A simulator's cab has a floor frame with a long sill down each side; one cab is built, with two sills. Seven cross beams, 120 mm high, meet the sill's inner face at 25, 205, 440, 730, 1,110, 1,630 and 2,305 mm from its rear end. Only those at 205, 730 and 2,305 are bolted to the platform below. A 50 mm square nose beam meets it at 2,805 mm, flush with the top. The floor sheet and a 2 mm side wall are welded on top, and a post 100 mm wide on the outer face at the rear end. Crew and equipment weigh up to 1,500 kg. The cab is used indoors and is moved about, so it should be light.

The longest stretch without support, 1,575 mm between the bolted beams, sets the section. With the whole payload at its middle, half on each sill, the moment is 7.36 kN × 1,575/4 = 2.9 kN m.

A 6063-T6 box section of 120 by 50 by 4, on edge, has a section modulus of 38,000 mm³ and carries that at 76 MPa. Next to a weld 6063 may yield at about 65 MPa, but the load is really spread, which halves the stress to 38 MPa at rest. The cab's motion may double that again, and then the wall welded on top has to share the bending.

The 120 mm height matches the cross beams, so floor and platform both meet flat faces. The closed section also resists twist from the post at the rear.

The sill is sawn, 2,780 mm long on its centre line, square at the rear and at 45° in front, with the top edge longer. The top thus reaches 2,840 mm, past the nose beam.

The model, in CadQuery:

```python
"""Cab sill. The solid lies along z, from the middle of its mitred front end at z = 0 to its rear end at z = 2780, and x points up."""

import cadquery as cq

# An aluminium box section.
SILL_W = 50
SILL_H = 120
WALL = 4
SILL_R = 1

FLOOR_START = -100
FLOOR_END = 2680
LENGTH = FLOOR_END - FLOOR_START

spare = SILL_H
bar = (
    cq.Workplane("XY", origin=(0, 0, -spare))
    .rect(SILL_H, SILL_W)
    .extrude(LENGTH + spare)
    .edges("|Z")
    .fillet(SILL_R)
)
bore = (
    cq.Workplane("XY", origin=(0, 0, -spare))
    .rect(SILL_H - 2 * WALL, SILL_W - 2 * WALL)
    .extrude(LENGTH + spare)
)

# The front end is mitred at 45 degrees, with its long side at the top of the sill.
reach = 2 * SILL_H
mitre = (
    cq.Workplane("XZ")
    .polyline([(-reach, reach), (reach, -reach), (-reach, -reach)])
    .close()
    .extrude(SILL_W, both=True)
)

result = bar.cut(bore).cut(mitre)
```
